A gripper hanging on tapes comes down on a storage bin and has to find its place by itself. A pin at each corner does that, entering a hole in the bin's rim before anything else reaches it. The bins are made for 14 mm pins.

Take the underside of the gripper's plate as zero.
- The jaws hang down to 34 mm and must already be centred when they reach the rim. The gripper comes to rest with the rim at 8 mm.
- The gripper may arrive 5 mm off centre.
- The plate is 4 mm thick with an 8.5 mm hole for each pin. On top of it stands an aluminium post with an M8 thread, 11 mm deep.

Sideways, reckon with half the empty gripper's weight, 30 N, at the tip. Pins slide in plastic rims all day, in dry air. We need 8,000 a year, four per robot.

The length follows from the order of contact. The pin reaches 85 mm down, and its full 14 mm diameter starts at 59 mm. It is therefore fully in its hole 25 mm before the jaws get to the rim.

The last 26 mm is a smooth ogive that narrows to a 2.5 mm flat. It catches a hole up to 5.7 mm off centre. The curve runs into the cylinder without an edge, so nothing scrapes the rim.

Pin and stud are one piece, turned from 14 mm 6061 bar. The M8 thread passes through the plate into the post, and the shoulder clamps the plate between them, so one part also fixes the post. A pin that was round and smooth all the way down would give no spanner a hold to tighten it. So two flats, 12 mm across, are milled on the first 6 mm below the plate; they never enter the hole, as the rim stops at 8 mm. A 6 mm neck behind the shoulder gives the threading tool its run-out. If that neck took the side load alone, 30 N x 85 mm would stress it to 120 MPa, well below yield. Aluminium is enough against plastic bins and keeps the hanging weight down.

The model, in OpenSCAD:

```openscad
// Guide pin.

$fn = 96;

GUIDE_D = 14;
GUIDE_L = 85;
GUIDE_NOSE = 26;
GUIDE_TIP_D = 2.5;
GUIDE_FLATS = 12;  // for a spanner; they stay above the bin's rim
GUIDE_FLATS_L = 6;

NOSE_STEPS = 24;
eps = 0.01;

// The nose is an arc, tangent to the shank, that ends at the flat tip.
nose_in = (GUIDE_D - GUIDE_TIP_D) / 2;
nose_r = (nose_in^2 + GUIDE_NOSE^2) / (2 * nose_in);
nose_angle = asin(GUIDE_NOSE / nose_r);

nose = [
    for (i = [NOSE_STEPS - 1 : -1 : 0])
        let (a = nose_angle * i / NOSE_STEPS)
        [GUIDE_D / 2 - nose_r * (1 - cos(a)), GUIDE_NOSE - GUIDE_L - nose_r * sin(a)]
];

module profile() {
    polygon(concat(
        [[0, -GUIDE_L], [GUIDE_TIP_D / 2, -GUIDE_L]],
        nose,
        [[GUIDE_D / 2, 0], [3, 0], [3, 2.5], [4, 2.5], [4, 11], [3, 12], [0, 12]]
    ));
}

difference() {
    rotate_extrude() profile();

    for (s = [0, 1])
        mirror([0, s, 0])
            translate([-GUIDE_D / 2, GUIDE_FLATS / 2, -GUIDE_FLATS_L])
                cube([GUIDE_D, GUIDE_D, GUIDE_FLATS_L + eps]);
}
```
